- Turntable and near bearing cheek of a 6 kg robot arm; 300 a year, indoors.
- Datum: centre of the base reducer's output face. X forward, Y right (near side), Z up.
- Reducer: 96 mm pilot, eight M8 on a 70 mm circle, 5 mm dowel at radius 35. Cables rise in the middle, through a tube whose 54 mm flange lies on the output face, and leave toward −Y.
- Fixed base rim: radius 108, top at Z −5.
- Arm axis: X 50, Z 141. The arm fills Y ±50; its 122 mm boss reaches Y 74. A 90 mm bearing's inner ring ends there.
- Arm hub: 90 mm pilot, seat at Y 84, sixteen M5 on 100 mm, one dowel.
- Separate far cheek: joint at Y −52; M6 at X ±29, Z 16 and X ±44, Z 11; dowels at X ±58, Z 4.
- Stop sleeve on the base: radius 126, Z −31 to −15; 3.4 kN.
- Two arm buffers, M8: up to 4.0 kN.
- Covers: seven M4 round the cheek's rim, at Y 84; four M3 on a 95 mm circle on the hub, at Z 26.
- Zeroing pin: 4 mm, through the table at X −90.6, Y −42.3 into the base.

One piece has to hold the arm axis true to the base axis, so table and cheek are a single A356 sand casting. One core forms the space between them, and the seats are milled from four sides. With no far cheek in the casting, the arm can enter from the side.

The cheek is 32 mm deep. A pocket from outside leaves a 10 mm web and a 5 mm rim wall. Round the axis, a 125 mm recess clears the 122 mm boss by 1.5 mm. A raised land in it meets only the bearing's inner ring.

The table's hub has 10 mm of metal under the M8 heads, and an 87 mm pocket with a 44 mm wide way out for the cables. A nose at the front carries one buffer on its slope. Below it hangs a 15 mm wide dog that meets the stop sleeve.

CAD program (CadQuery, mm):

```python
"""Shoulder.

X points forward, Y up and Z to the near side. The origin lies on the base axis, 209 mm below the brief's datum:
the brief's Y is Z here, and its Z is Y - 209. J1 is the joint between base and table, J2 the one between cheek and arm.
"""

import math
import cadquery as cq


def on_circle(angles, diameter):
    return [(diameter / 2 * math.cos(math.radians(a)), diameter / 2 * math.sin(math.radians(a))) for a in angles]


def circle_of(count, diameter, start=0.0):
    return on_circle([start + 360 * k / count for k in range(count)], diameter)


def oblong(x0, x1, y0, y1, r):
    """The rounds of a rectangle; r: one radius, or one for each corner from the lower right."""
    a, b, c, d = r if isinstance(r, tuple) else (r,) * 4
    return ((x1 - a, y0 + a, a), (x1 - b, y1 - b, b), (x0 + c, y1 - c, c), (x0 + d, y0 + d, d))


J2_AHEAD = 50
J2_HEIGHT = 350
J2_AT = (J2_AHEAD, J2_HEIGHT)
DRAFT = 1.5
POCKET_DRAFT = 2
STOCK = 1.5
WALL = 5
BLEND = 3
PRINT = 20
LEAD_IN = 0.5
RIM_INSET = {3: 4.5, 4: 5}
PITCH = {3: 0.5, 4: 0.7, 6: 1, 8: 1.25}
TAP_DRILL = {3: 2.5, 4: 3.3, 6: 5, 8: 6.8}
CLEAR = {3: 3.4, 4: 4.5, 6: 6.6, 8: 9}
THREAD = {3: 7, 4: 8.5, 6: 13, 8: 14}
DRILL_POINT, REAMING, DOWEL, DOWELS = 118, 0.2, 5, {3: 8, 4: 10, 5: 12}  # ISO 2338 dowels: length by diameter
ZERO_PIN = 4
J1_OUTPUT, J1_FACE = 96, 209
J1_OUTPUT_HOLES, J1_OUTPUT_SCREW, J1_DOWEL = circle_of(8, 70, 22.5), 8, (35, 0)
J2_HUB_HOLES, J2_HUB_SCREW, J2_DOWEL = circle_of(16, 100), 5, on_circle([11.25], 100)[0]
J2_BEARING_BORE = 90  # ball bearing 6818
LIP = 1
ABUT = 4
FLARE_TO = 194
RIM_R = 108
J1_ZERO = on_circle([65], 200)[0]  # the pin goes in at J1 = 0
TABLE_UNDER, TABLE_EDGE, HUB_R, HUB_FOOT, HUB_TOP = 206, 213, 56, 233, 235
CHEEK_IN = 52
CHEEK_SEAT = 84
CHEEK_R = 68
CHEEK_HALF = 66
CHEEK = ((*J2_AT, CHEEK_R), (26, 255, 92), (4 - CHEEK_HALF, 174, 4), (CHEEK_HALF - 4, 174, 4), (126, 242, -60))
CHEEK_RIM = (*CHEEK[:2], (4 - CHEEK_HALF, TABLE_UNDER + 4, 4), (CHEEK_HALF - 4, TABLE_UNDER + 4, 4), CHEEK[4])
SHOULDER_SCREWS, SHOULDER_THREAD = ((8, 396), (86, 401), (111, 334), (73, 273), (62, 217), (-62, 217), (-41, 316)), 6.3
DOG, DOG_HALF = ((126, 183, 3), (126, 195.5, 3), (108, 212, 3), (102, 207, 3), (107.5, 199, -3), (113.5, 183, 3)), 7.5
NOSE = ((120.5, 203.2, 1.5), (83, 235.5, 4), (62, 229, 4), (62, 206, 4))
NOSE_PLAN = ((125, 0, 7), (95, 20, 8), (58, 24, 4), (58, -24, 4), (95, -20, 8))
CHEEK_FLOOR = 62
J2_RECESS = 125
J2_RECESS_FLOOR = 75
HUB_POCKET, HUB_FLOOR, HUB_SEAT, HUB_BORE, CABLE_WAY = 87, 219, (85, 6), 56, (44, 223)
HUB_SCREWS = circle_of(4, 95, 45)
SUPPORT_SCREWS, SUPPORT_DOWELS = [(29, 225), (-29, 225), (44, 220), (-44, 220)], [(58, 213), (-58, 213)]
J2_BUFFER_D, J2_BUFFER_HIGH, J2_BUFFER_SCREW, J2_BUFFER_STUD = 30, 12, 8, 8
J2_BUFFER_SEATS, BUFFER_PROUD = ((-71.8, 220.5, -27.5), (94.5, 228, 42.5)), 5  # x, height and lean, square to the arm


def upright(shape):
    """A shape about Z, stood along a link's Y: its X and Y become the link's X and -Z."""
    return shape.rotate((0, 0, 0), (1, 0, 0), -90)


def at_j2(shape):
    return shape.translate((*J2_AT, 0))


def on_buffer_seat(shape, x, y, lean):
    return upright(shape).rotate((0, 0, 0), (0, 0, 1), -lean).translate((x, y, 0))


def arcs(rounds, inset=0.0, least=2.0):
    """Each round of an outline, set in by inset, as x, y, radius and the angles at which the outline enters and leaves it."""
    normals = [math.atan2(b[1] - a[1], b[0] - a[0]) - math.acos((a[2] - b[2]) / math.dist(a[:2], b[:2])) for a, b in zip(rounds, (*rounds[1:], rounds[0]))]
    out = []
    for (x, y, r), a, b in zip(rounds, (normals[-1], *normals), normals):
        sweep = (b - a) % math.tau if r > 0 else -((a - b) % math.tau)
        kept = math.copysign(max(math.copysign(1, r) * (r - inset), min(abs(r), least)), r)
        shift = (kept - r + inset) / math.cos(sweep / 2) if abs(kept - r + inset) > 1e-9 else 0
        out.append((x - shift * math.cos(a + sweep / 2), y - shift * math.sin(a + sweep / 2), kept, a, a + sweep))
    return out


def outline(rounds, inset=0.0, z=0.0):
    spots = [[(x + r * math.cos(t), y + r * math.sin(t)) for t in (a, (a + b) / 2, b)] for x, y, r, a, b in arcs(rounds, inset)]
    path = cq.Workplane("XY", origin=(0, 0, z)).moveTo(*spots[-1][2])
    for start, middle, end in spots:
        path = path.lineTo(*start).threePointArc(middle, end)
    return path.close()


def drafted(length, draft=DRAFT):
    return abs(length) * math.tan(math.radians(draft))


def prism(rounds, z0, z1, draft=DRAFT):
    """An outline at z0, drawn up to z1 and narrowing by the draft."""
    return outline(rounds, z=z0).extrude(z1 - z0, taper=draft)


def both_ways(rounds, half, draft=DRAFT):
    """An outline at the parting, drafted to both sides."""
    return prism(rounds, 0, half, draft).mirror("XY", union=True)


def boss(d, z0, z1, draft=DRAFT):
    """A round boss on the Z axis, d across at its end z1."""
    way = cq.Vector(0, 0, math.copysign(1, z1 - z0))
    return cq.Workplane(obj=cq.Solid.makeCone(d / 2 + drafted(z1 - z0, draft), d / 2, abs(z1 - z0), cq.Vector(0, 0, z0), way))


def rod(d, z0, z1, places=((0, 0),)):
    return cq.Workplane("XY", origin=(0, 0, z0)).pushPoints(list(places)).circle(d / 2).extrude(z1 - z0)


def block(x0, x1, y0, y1, z0, z1):
    return cq.Workplane("XY").box(x1 - x0, y1 - y0, z1 - z0, centered=False).translate((x0, y0, z0))


def slab(z0, z1):
    return block(-600, 600, -600, 600, z0, z1)


def spun(points):
    """A half section of (radius, z), revolved about Z."""
    return cq.Workplane("XZ").polyline(points).close().revolve(360, (0, 0, 0), (0, 1, 0))


def along_rim(rounds, size, near):
    """Cover screws along a rim, next to the places given."""
    rim = arcs(rounds, RIM_INSET[size])
    places = []
    for x, y in near:
        spots = []
        for (cx, cy, r, a, b), (nx, ny, nr, na, _) in zip(rim, (*rim[1:], rim[0])):
            # on the round
            way = math.copysign(1, r)
            t = math.atan2(way * (y - cy), way * (x - cx))
            if (way * (t - a)) % math.tau <= abs(b - a):
                spots.append((cx + r * math.cos(t), cy + r * math.sin(t)))
            # on the straight that follows it
            x0, y0 = cx + r * math.cos(b), cy + r * math.sin(b)
            dx, dy = nx + nr * math.cos(na) - x0, ny + nr * math.sin(na) - y0
            k = min(1, max(0, ((x - x0) * dx + (y - y0) * dy) / (dx * dx + dy * dy)))
            spots.append((x0 + k * dx, y0 + k * dy))
        px, py = min(spots, key=lambda p: math.dist(p, (x, y)))
        places.append((round(px, 1), round(py, 1)))
    return places


def at_each(places, solid):
    return cq.Workplane("XY").pushPoints(places).eachpoint(lambda loc: solid.val().moved(loc))


def drill_tip(d):
    return d / 2 / math.tan(math.radians(DRILL_POINT / 2))


def drilled_depth(size, deep):
    return deep + 2 * PITCH[size]


def tapped(size, z, way=-1, deep=None):
    """A blind tapped hole that enters at z: the thread, the drilled run-out and the drill's point."""
    deep, core = deep or THREAD[size], TAP_DRILL[size] / 2
    end = drilled_depth(size, deep)
    return spun([(r, z + way * d) for r, d in ((0, -0.5), (size / 2, -0.5), (size / 2, deep), (core, deep), (core, end), (0, end + drill_tip(2 * core)))])


def dowel_depth(d):
    return DOWELS[d] / 2 + 0.2


def pre_drill(d):
    """The stock drill before a reamer."""
    return round(d - REAMING, 1) if d <= 13 else d - 0.5


def reamed(d, z, way=-1):
    """A blind reamed hole that enters at z."""
    deep = dowel_depth(d)
    core, end = pre_drill(d) / 2, deep + 0.6
    return spun([(r, z + way * h) for r, h in ((0, -0.5), (d / 2, -0.5), (d / 2, deep), (core, deep), (core, end), (0, end + drill_tip(2 * core)))])


def seat(d, mouth, floor):
    """A bored seat with its lead-in."""
    way = math.copysign(1, floor - mouth)
    return spun([(0, mouth - way * LEAD_IN), (d / 2 + 2 * LEAD_IN, mouth - way * LEAD_IN), (d / 2, mouth + way * LEAD_IN), (d / 2, floor), (0, floor)])


def rim_pocket(rim, screws, size, seat_z, floor, island):
    """The cast pocket under a cover, round a boss for each rim screw and round the island (x, y, diameter), with blended corners."""
    top = seat_z + 2 * STOCK
    plan = (
        cq.Sketch()
        .face(outline(rim, WALL).val())
        .push(screws)
        .circle((2 * size + 3) / 2, mode="s")
        .reset()
        .push([island[:2]])
        .circle(island[2] / 2, mode="s")
        .reset()
        .clean()
    )
    largest = max(plan.faces().vals(), key=lambda face: face.Area())
    blended = largest.outerWire().offset2D(-BLEND - 1)[0].offset2D(BLEND + 1)[0]
    pocket = cq.Workplane(obj=cq.Solid.extrudeLinear(blended, [], cq.Vector(0, 0, top - floor), POCKET_DRAFT))
    return pocket.edges(">Z").fillet(BLEND - 1).mirror("XY").translate((0, 0, top))


SHOULDER_RIM = tuple((x, y, r - drafted(CHEEK_SEAT - CHEEK_IN)) for x, y, r in CHEEK_RIM)
SHOULDER_HOLES = along_rim(SHOULDER_RIM, 4, SHOULDER_SCREWS)


def table(under):
    """The turntable with its hub."""
    return upright(spun([(0, under), (RIM_R, under), (RIM_R, TABLE_EDGE), (HUB_R, HUB_FOOT), (HUB_R, HUB_TOP), (0, HUB_TOP)]))


def stop_nose():
    """The wedge at the front of the table: its slope carries the front buffer of J2, and its dog meets the J1 stop."""
    wedge = both_ways(NOSE, 2 * PRINT).intersect(upright(prism(NOSE_PLAN, FLARE_TO, 2 * HUB_TOP, draft=0)))
    return both_ways(DOG, DOG_HALF).union(wedge)


TABLE_ZERO = (-J1_ZERO[1], J1_ZERO[0])


def shoulder_form():
    lean, top = 1.1, CHEEK_SEAT + STOCK
    return (
        table(TABLE_UNDER - 6)
        .union(prism(CHEEK, CHEEK_IN, top))
        .intersect(both_ways(oblong(-150, 150, TABLE_UNDER - STOCK - drafted(top, lean), 450, 5), top, draft=lean))
        .cut(slab(-200, -CHEEK_IN - STOCK))
        .union(stop_nose())
        .cut(rim_pocket(SHOULDER_RIM, SHOULDER_HOLES, 4, CHEEK_SEAT, CHEEK_FLOOR, (*J2_AT, J2_RECESS + 2 * WALL + 3)))
        .cut(at_j2(boss(J2_BEARING_BORE - 5, top + 1, J2_RECESS_FLOOR - 2 * WALL)))
    )


def shoulder_print():
    return both_ways(oblong(-120, 142, TABLE_EDGE - 5, J2_HEIGHT + CHEEK_R + 12, (5, 60, 110, 5)), CHEEK_IN + STOCK).cut(slab(CHEEK_IN, 100))


def shoulder_core():
    """Forms the inner face of the cheek, the recess round the J2 bearing, the top of the table and the cable pocket."""
    relief = on_buffer_seat(
        block(-50, 0, -CHEEK_IN + 1, CHEEK_IN - 1, J2_BUFFER_HIGH - BUFFER_PROUD, J2_BUFFER_HIGH + WALL), *J2_BUFFER_SEATS[0]
    )  # keeps the table's edge off the arm
    core = (
        shoulder_print()
        .cut(table(TABLE_UNDER).cut(relief).union(stop_nose()))
        .union(at_j2(boss(J2_RECESS - 2 * STOCK - 1, CHEEK_IN - 1, J2_RECESS_FLOOR - LIP - STOCK).edges(">Z").fillet(BLEND - 1)))
        .union(upright(rod(HUB_POCKET, HUB_FLOOR + STOCK, HUB_TOP + 1).edges("<Z").fillet(BLEND - 1)))
        .union(block(-CABLE_WAY[0] / 2, CABLE_WAY[0] / 2, CABLE_WAY[1], HUB_TOP + 1, -CHEEK_IN - STOCK, 0))
    )
    for place in J2_BUFFER_SEATS:
        core = core.union(on_buffer_seat(boss(J2_BUFFER_D + 3, J2_BUFFER_HIGH, 0, 5), *place))
    return core


land = J2_RECESS_FLOOR - LIP
shoulder = shoulder_form().cut(shoulder_core())

# underside: clear of the base, pilot, screw ring and dowel of the J1 output, zero pin
shoulder = (
    shoulder.cut(upright(rod(2 * RIM_R + 3, TABLE_UNDER - 6, TABLE_UNDER)))
    .cut(upright(seat(J1_OUTPUT, TABLE_UNDER, J1_FACE)))
    .cut(upright(rod(HUB_BORE, TABLE_UNDER, HUB_FLOOR + 1)))
    .cut(upright(rod(HUB_SEAT[0], HUB_FLOOR, HUB_FLOOR + HUB_SEAT[1])))
    .cut(upright(rod(CLEAR[J1_OUTPUT_SCREW], TABLE_UNDER, HUB_FLOOR + 1, J1_OUTPUT_HOLES)))
    .cut(upright(rod(DOWEL, TABLE_UNDER, HUB_FLOOR + 1, [J1_DOWEL])))
    .cut(upright(rod(ZERO_PIN, TABLE_UNDER - 1, HUB_FOOT, [TABLE_ZERO])))
)

# inner side: joint face of the support cheek, recess with a land for the J2 bearing's inner ring
shoulder = (
    shoulder.cut(slab(-200, -CHEEK_IN))
    .cut(at_j2(seat(J2_RECESS, CHEEK_IN, J2_RECESS_FLOOR).cut(rod(J2_BEARING_BORE + 2 * ABUT, land, CHEEK_SEAT))))
    .cut(at_each(SUPPORT_SCREWS, tapped(6, -CHEEK_IN, 1)))
    .cut(at_each(SUPPORT_DOWELS, reamed(DOWEL, -CHEEK_IN, 1)))
)

# outer side: cover seat, pilot, screw ring and dowel of the J2 hub
shoulder = (
    shoulder.cut(slab(CHEEK_SEAT, 200))
    .cut(at_j2(seat(J2_BEARING_BORE, CHEEK_SEAT, land - 1)))
    .cut(at_j2(rod(J2_HUB_SCREW, land - 1, CHEEK_SEAT + 1, J2_HUB_HOLES)))
    .cut(at_j2(rod(DOWEL, land - 1, CHEEK_SEAT + 1, [J2_DOWEL])))
    .cut(at_each(SHOULDER_HOLES, tapped(4, CHEEK_SEAT, deep=SHOULDER_THREAD)))
)

# top: access cover and buffers
shoulder = shoulder.cut(upright(at_each(HUB_SCREWS, tapped(3, HUB_TOP))))
for place in J2_BUFFER_SEATS:
    shoulder = shoulder.cut(on_buffer_seat(tapped(J2_BUFFER_SCREW, 0, deep=J2_BUFFER_STUD + 2), *place))

result = shoulder
```
